Clamp the outer rings of two ball screw bearings in their housing. The bore is 22 mm across and 15 mm deep, measured from the housing's face; the pair is 14 mm wide but may come 0.5 mm under. The outer rings are open to 17.6 mm, and the inner rings, 12.5 mm across, must turn freely. A locknut 16 mm across turns in the middle and is tightened with a socket 20 mm in outside diameter. The housing's face has M3 threads 7.5 mm deep at x ±10, y ±10. A cover leaves 36 mm of diameter, and a coupling turns 11.5 mm above the face. The screw may push against the retainer with 1,070 N. Dry air; 300 a year.

The retainer must touch the bearings and never the housing's face. Its spigot is 1.6 mm long where a nominal pair leaves 1.0, so a 0.6 mm gap stays under the flange. A pair that is 0.5 under width is still clamped.

The flange bridges that gap, so it is a stiff ring of C45, 35 mm across and 5 thick, blackened. Spigot, clamping face and the flange's underside are turned in one chucking, which keeps them true to each other. The face under the screw heads is turned in a second, with the underside against soft jaws, which keeps it parallel.

The spigot is 21.94 mm across. The 19 mm bore clears the inner rings and leaves 1.5 mm round the locknut, while the rim still bears on the outer ring. At the peak each M3 screw carries 1,070 / 4 = 268 N. With 3 mm heads the stack ends 8.6 mm above the housing's face, 2.9 below the coupling, and the socket, 20 mm outside, passes between the heads.

The model, in FreeCAD:

```python
"""Bearing retainer, spigot down. z = 0 is the flange's underside, 0.6 above the housing's face with a nominal pair."""

import FreeCAD as App
import Part
from FreeCAD import Vector

CLEAR = {2: 2.4, 3: 3.4, 4: 4.5, 5: 5.5, 6: 6.6}
LEAD_IN = 0.3
PLATE_T = 19
BEARING_D = 22
BEARING_W = 7
LIP_D, LIP_T = 19, 2.5
RECESS_H = 1.5
RETAINER_D, RETAINER_T, RETAINER_PLAY = 35, 5, 0.06
RETAINER_NIP = 0.6  # gap under its flange, so that the spigot still clamps a pair that is 0.5 under width
RETAINER_SPIGOT = PLATE_T - RECESS_H - LIP_T - 2 * BEARING_W + RETAINER_NIP
RETAINER_SCREWS = [(x, y) for x in (-10, 10) for y in (-10, 10)]


def rims(part, z, radius=None):
    """The edges on the level z; with a radius, only the circles of that radius."""
    edges = [e for e in part.Edges if all(abs(v.Z - z) < 1e-6 for v in e.Vertexes)]
    if radius is None:
        return edges
    return [e for e in edges if isinstance(e.Curve, Part.Circle) and abs(e.Curve.Radius - radius) < 1e-6]


def hole(x, y, radius):
    """A cutter through the whole height of the retainer."""
    return Part.makeCylinder(radius, RETAINER_SPIGOT + RETAINER_T + 2, Vector(x, y, -RETAINER_SPIGOT - 1))


flange = Part.makeCylinder(RETAINER_D / 2, RETAINER_T)
spigot = Part.makeCylinder((BEARING_D - RETAINER_PLAY) / 2, RETAINER_SPIGOT, Vector(0, 0, -RETAINER_SPIGOT))
retainer = flange.fuse(spigot).removeSplitter()
retainer = retainer.makeChamfer(
    LEAD_IN,
    rims(retainer, RETAINER_T) + rims(retainer, 0, RETAINER_D / 2) + rims(retainer, -RETAINER_SPIGOT),
)
retainer = retainer.cut(hole(0, 0, LIP_D / 2))
for x, y in RETAINER_SCREWS:
    retainer = retainer.cut(hole(x, y, CLEAR[3] / 2))

result = retainer
Part.show(result)
```
